4,000,000 a year, so keep it simple: a pin that joins the end of a motor winding to a lead.

The pin stands in a plastic block that is moulded round it. The block is 1.1 mm deep behind its outer face, which is the datum, and 1.05 mm thick; the pin sits 0.2 mm off its middle. Outside, five turns of 0.056 mm copper wire are wrapped on at 0.1 mm pitch, starting 0.15 mm from the face so that solder stays off the plastic. The stripped end of an AWG 26 lead is then soldered over what is left of the pin. The next pin is 1.17 mm away.

Current is 0.22 A. The lead has no strain relief, so a pull on it arrives at the pin. There is room for 1.2 mm outside the face.

Round phosphor bronze wire of 0.2 mm is stiff enough to wrap and takes solder well once tinned. One wire-forming machine straightens it, heads it, cuts it off and points it. Tinning follows in a barrel.

The outside length is a sum: 0.15 mm of stand-off, 0.5 mm for five turns and 0.25 mm for the lead, which makes 0.9 mm. Inside, the pin goes 0.8 mm deep and leaves 0.3 mm of resin behind it.

A smooth wire could be drawn out by its lead. The inner end therefore has a head 0.28 mm across and 0.1 mm thick, which the resin locks in. A larger head would thin the block: this one leaves 0.185 mm of resin on the near side. The tip has a 0.03 mm chamfer.

The model, in build123d:

```python
"""Terminal pin. It leaves the block at z = 0."""

from build123d import *

PIN_D = 0.2
PIN_OUT = 0.9
PIN_IN, PIN_HEAD_D, PIN_HEAD_H, PIN_CHAMFER = 0.8, 0.28, 0.1, 0.03  # a head anchors each pin in the block
ON_BASE = (Align.CENTER, Align.CENTER, Align.MIN)

with BuildPart() as pin:
    with Locations((0, 0, -PIN_IN)):
        Cylinder(PIN_D / 2, PIN_IN + PIN_OUT, align=ON_BASE)
        Cylinder(PIN_HEAD_D / 2, PIN_HEAD_H, align=ON_BASE)
    chamfer(edges().sort_by(Axis.Z)[-1], PIN_CHAMFER)

result = pin.part
```
